- Six microphones listen through the crown of a robot's head. This part must lead the sound of each port to its own microphone and keep out the noise inside the head.
- It also has to hold the microphone board, 6 g, in place.
- Datum: middle of the board, 92 × 16.
- Microphones: x −40, 0 and 40, in two rows at y ±4.1.
- Ports in the plastic crown: 2 mm holes, in line with them.
- Gap from board to crown, as drawn: 3.3 at the microphones. The crown is curved across the board, so the gap is about 3.6 between the rows and 2.3 along the long edges. At the ends it is about 0.2 less.
- Nothing presses on the board from behind. The edge of the head's frame ends about 2 short of it.
- 0 to 40 °C; 600 a year.

The gap varies by 1.3 mm across the board and each sound path has to be sealed from the next, so the part must be soft. I take 4 mm foam. In the gap as drawn it is squeezed by 0.7 mm at the microphones, 0.4 mm between the rows and 1.7 mm along the long edges, enough to follow the crown's curve and stay tight at both ends.

But the foam can't keep itself squeezed. If it alone holds the board, it pushes it back by about 0.9 mm. Between the rows the foam is then stretched by about 0.5 mm, and this lasting pull can peel it off and let sound pass from row to row. I therefore ask the designer of the head's frame for two tongues behind the board that hold it 3.3 mm from the crown at the microphones. The gasket relies on them.

Each tongue is 8 mm wide, with its middle at x −7 or 7, where it clears the microphones and the plug on the board's back. It is cut about 2 mm longer than the frame's edge, and its last 8 mm are bent back by 32°, so that it stands square on the middle line of the board. A straight tongue would meet the board 3 mm off that line and tip it. Insulating tape on the ends keeps the aluminium off the circuits. The tongues press the board home when the frame is put in.

Both faces are sticky. The foam therefore carries the weight of the light board, and with the tongues on the frame no screws or clips are needed in the thin crown.

Six ducts of 3.5 mm line up with the microphones. They are wider than the 2 mm ports, so a small error in sticking the part down doesn't cover one. Between the rows 4.7 mm of foam remain, and about 2 mm at the edges. The outline follows the board, with 2 mm corners. A steel-rule die cuts outline and holes in one stroke and costs little.

CAD program (build123d, mm):

```python
"""Microphone gasket. It is sticky on both faces, and joins each microphone to its own port."""

from build123d import *

FACE_ROWS = [(165.5, 0), (165, 23), (162.5, 47), (159.5, 64.5), (155.2, 79), (149.7, 90), (142.2, 99.7), (132.3, 107.4), (117.5, 113.2),
             (91.5, 116.6), (56, 117.6), (0, 118)]
BACK_ROWS = [(2.4, -14.6), (0.3, -22), (-4, -29), (-12, -35.5), (-24, -39.9), (-42, -42)]
MIC_PAD = (92, 16, 2)
MIC_PAD_T = 4
MIC_PITCH = 40
MIC_DUCT = 3.5
CUT = Mode.SUBTRACT
CROWN_FRONT, CROWN_REAR = (Vector(0, FACE_ROWS[-1][1] + grow, z) for grow, z in BACK_ROWS[1:3])
MICS = [(k * MIC_PITCH, s * (CROWN_FRONT - CROWN_REAR).length / 2) for k in (-1, 0, 1) for s in (-1, 1)]


def holes(places, d, depth=None):
    """Plain holes at the places: through the whole piece, or that far to each side of each place."""
    with Locations(*places):
        Cylinder(d / 2, 2 * (depth or 400), mode=CUT)


with BuildPart() as p:
    with BuildSketch():
        RectangleRounded(*MIC_PAD)
    extrude(amount=MIC_PAD_T)
    holes(MICS, MIC_DUCT)

result = p.part
```
